A hand lever on a coil winder shears enamelled copper wire of up to 0.3 mm, and this is the fixed half of the shear. The datum is the point where the wire is cut; x runs along the wire's travel and y to the rear. The wire arrives straight, must touch nothing before the cut, and its end must stay threaded afterwards. A blade 2.66 thick sweeps just past x = 0. Behind it, up to x 15.7 and y 22.6, hub and lever swing and need an open front. The seat is a flat steel block that starts at x 15.7, 3.2 below the wire, with M3 threads at x 30.7, y 10 and 33. The part must be set up to the blade at assembly. The cut takes about 15 N; 200 a year.

The cut lies on one side of the lever and the seat on the other, so the anvil reaches round behind the lever as a U. I mill it from O1 tool steel 6.35 thick and harden it, because its edge must stay sharp.

The wire passes through a 2 mm hole in the free nose. Even 0.3 wire has 0.85 all round, so it runs clear, and after the cut its end stays in the hole. The entry is widened to 3.6 for threading. The exit is left sharp, and the nose's inner face is ground for the blade to run on.

The nose is 6.3 wide. At 15 N and 27 mm from the bridge it sees 15 × 27 = 405 N mm, under 10 MPa. The bridge starts 27 behind the wire, clear of the hub. Two 3.4 holes leave the M3 screws enough play to slide the anvil up to the blade.

The model, in CadQuery:

```python
"""Anvil."""

import cadquery as cq

GAUGE_12 = 2.66
FLAT_6 = 6.35
CLEAR = {3: 3.4, 4: 4.5, 5: 5.5, 6: 6.6, 8: 9, 10: 11}
CUTTER_FACE = -53
ANVIL_Z = 268
ANVIL_SCREWS = [(-68, 300), (-68, 323)]
ANVIL_X, ANVIL_Y, ANVIL_NOSE, ANVIL_THROAT = -84, (295, 330), (-31, 286.5), 317  # x, y of the nose's free corner; the nose reaches round behind the lever
WIRE_AT, SHEAR_HOLE, SHEAR_MOUTH = (290, ANVIL_Z + FLAT_6 / 2), 2, 0.8  # y, z of the wire in the nose
CUTTER_HUB = (24, 13)
BLADE_T = GAUGE_12
BLADE_X = CUTTER_FACE + CUTTER_HUB[1]
SHEAR_X = BLADE_X + BLADE_T


def make_anvil():
    """The wire runs from roller to roller through the middle of the hole in its nose, and touches nothing. It is sheared where it leaves that hole, so the supply's end stays threaded.
    Drawn with the underside on z = 0 and x against the wire's travel; the cut lies at x = SHEAR_X (-37.34), y = 290, z = FLAT_6 / 2."""
    (front, rear), (nose_x, nose_y), cheek = ANVIL_Y, ANVIL_NOSE, CUTTER_FACE - 0.5
    return (
        cq.Workplane("XY")
        .polyline([(ANVIL_X, front), (cheek, front), (cheek, ANVIL_THROAT), (SHEAR_X, ANVIL_THROAT), (SHEAR_X, nose_y), ANVIL_NOSE, (nose_x, rear), (ANVIL_X, rear)])
        .close()
        .extrude(FLAT_6)
        .edges("|Z and (not <Y)")
        .fillet(2.1)
        .copyWorkplane(cq.Workplane("YZ", origin=(nose_x, WIRE_AT[0], WIRE_AT[1] - ANVIL_Z)))
        .cskHole(SHEAR_HOLE, SHEAR_HOLE + 2 * SHEAR_MOUTH, 90)
        .copyWorkplane(cq.Workplane("XY", origin=(0, 0, FLAT_6)))
        .pushPoints(ANVIL_SCREWS)
        .hole(CLEAR[3])
    )


result = make_anvil()
```
